Could you take the shaft of a 200 W servo motor? All positions are from the mounting face.

In front: 14 h6, 30 mm long, keyway for a 5 x 5 key, M5 thread in the end. Behind: a bearing of bore 15 from 1 to 12 mm (inner shoulder 21.4); the rotor's steel yoke, bore 16, from 17.5 to 40 mm and about 28 mm outside; a bearing of bore 12 from 44.6 to 52.6 mm (inner shoulder 17.1). An encoder hub of bore 8 starts at 53.8 mm and seats on the shaft's end at 60.5 mm, held by an M3 screw that reaches 4.2 mm in.

A belt pulls 245 N at 25 mm in front of the face, thrust is 74 N either way, and peak torque is 2.23 N m. It turns at up to 6,000 rpm. Bearings and yoke go on from the ends. 100,000 a year.

C45 bar, turned from both ends, is enough. At the keyway's end, counted as a plain 11 mm round, the belt bends it with 245 x 15.5 / 131 = 29 MPa.

The seats step down both ways from one 19 mm collar between 12 and 17.5 mm. It stops the front bearing on one side and the yoke on the other, so each part slides freely to its own seat. A 15 mm neck stops the rear bearing. Low steps are all lead-in.

Bearing seats are 0.01 mm over size. The yoke's seat is 0.025 over, which presses with about 110 MPa and holds over 100 N m, so the yoke needs no key.

The keyway is 3 mm deep and 20.5 mm long, open at the tip so that the key can slide in. Both threads begin in a 60 degree countersink. These are also the centres on which all seats are ground, which keeps them true to each other.

The part in build123d (millimetres):

```python
"""Shaft. The keyway is open toward the tip and round at its end."""

import math
from build123d import *

LEAD_IN = 0.3
TAP_DRILL = {2: 1.6, 3: 2.5, 5: 4.2}
DRILL_POINT = 140
SHEETS = 40
SHEET_T = 0.5
STACK_AT = 20
STACK = SHEETS * SHEET_T
SLIDING_FIT = 0.02
FRONT_BEARING, REAR_BEARING = (15, 35, 11, 21.4), (12, 28, 8, 17.1)
FRONT_BEARING_AT, REAR_BEARING_AT = 1, 44.6
RETAINER_AT = FRONT_BEARING_AT + FRONT_BEARING[2]
SHAFT_D, SHAFT_OUT, SHAFT_CHAMFER = 14, 30, 0.5
KEYWAY_W = 5
KEYWAY_DEPTH = 3
KEYWAY_L = 20.5
TIP_THREAD_L, TIP_DRILL_L, TIP_SINK_D = 8, 12, 6.5
JOURNAL_AT, COLLAR_D, YOKE_SEAT_D, NECK_D, STUB_D = -1, 19, 16, 15, 8
STUB_AT, SHAFT_END, STUB_THREAD_L, STUB_DRILL_L, STUB_SINK_D = 53.2, 60.5, 5.5, 8, 4
BEARING_PRESS, YOKE_PRESS = 0.01, 0.025  # on ground faces
MAGNET_L = 12
PUTTY_FLOORS = (-0.5, 22)
ROTOR_L = 2 * MAGNET_L
ROTOR_AT = STACK_AT + (STACK - ROTOR_L) / 2


def slope(length, angle):
    return length * math.tan(math.radians(angle))


def half_section(points):
    """The half section of a round feature through (radius, z) points."""
    with BuildSketch(Plane.XZ) as section:
        Polygon(*points, align=None)
    return section.sketch


def drill_point(d):
    return slope(d / 2, 90 - DRILL_POINT / 2)


def blind_hole(d, depth, drill, drill_depth):
    """A tapped or reamed hole, down from z = 0, with the drilled hole under it."""
    with BuildPart() as hole:
        revolve(half_section([(0, 0), (d / 2, 0), (d / 2, -depth), (drill / 2, -depth), (drill / 2, -drill_depth), (0, -drill_depth - drill_point(drill))]))
    return hole.part


def mouths(points, z, toward):
    """Places for holes in a face at z that looks toward +z or -z."""
    return [Location((x, y, z), (0 if toward > 0 else 180, 0, 0)) for x, y in points]


SHAFT_STEPS = [
    (SHAFT_D, JOURNAL_AT), (FRONT_BEARING[0] + BEARING_PRESS, RETAINER_AT), (COLLAR_D, ROTOR_AT + PUTTY_FLOORS[0]),
    (YOKE_SEAT_D + YOKE_PRESS, ROTOR_AT + PUTTY_FLOORS[1] + 0.5), (NECK_D, REAR_BEARING_AT),
    (REAR_BEARING[0] + BEARING_PRESS, STUB_AT), (STUB_D - SLIDING_FIT, SHAFT_END)]


def shaft_lead_in(d, other):
    """A low step is all lead-in."""
    step = abs(d - other) / 2
    return step if step < 2 * LEAD_IN else LEAD_IN


def shaft_profile():
    """(radius, z) from tip to rear end, with a lead-in at each step."""
    points = [(SHAFT_D / 2 - SHAFT_CHAMFER, -SHAFT_OUT), (SHAFT_D / 2, SHAFT_CHAMFER - SHAFT_OUT)]
    for (d, z), (after, _) in zip(SHAFT_STEPS, SHAFT_STEPS[1:] + [(0, 0)]):
        lead = shaft_lead_in(d, after)
        if after > d:
            step = [(d / 2, z), (after / 2 - lead, z), (after / 2, z + lead)]
        else:
            step = [(d / 2, z - lead), (d / 2 - lead, z), (after / 2, z)]
        points += step if lead == LEAD_IN else step[::2]
    return points


with BuildPart() as shaft:
    revolve(half_section([(0, -SHAFT_OUT), *shaft_profile()]))
    with BuildSketch(Plane.YZ.offset(SHAFT_D / 2 - KEYWAY_DEPTH)):
        with Locations((0, -SHAFT_OUT)):
            SlotOverall(2 * KEYWAY_L, KEYWAY_W, rotation=90)
    extrude(amount=KEYWAY_DEPTH, mode=Mode.SUBTRACT)
    for mouth, d, depth, drilled, sink in ((mouths([(0, 0)], -SHAFT_OUT, -1), 5, TIP_THREAD_L, TIP_DRILL_L, TIP_SINK_D), (mouths([(0, 0)], SHAFT_END, 1), 3, STUB_THREAD_L, STUB_DRILL_L, STUB_SINK_D)):
        with Locations(*mouth):
            add(blind_hole(d, depth, TAP_DRILL[d], drilled), mode=Mode.SUBTRACT)
            CounterSinkHole(d / 2, sink / 2, depth, counter_sink_angle=60)  # also the centre that it is ground on

result = shaft.part
```
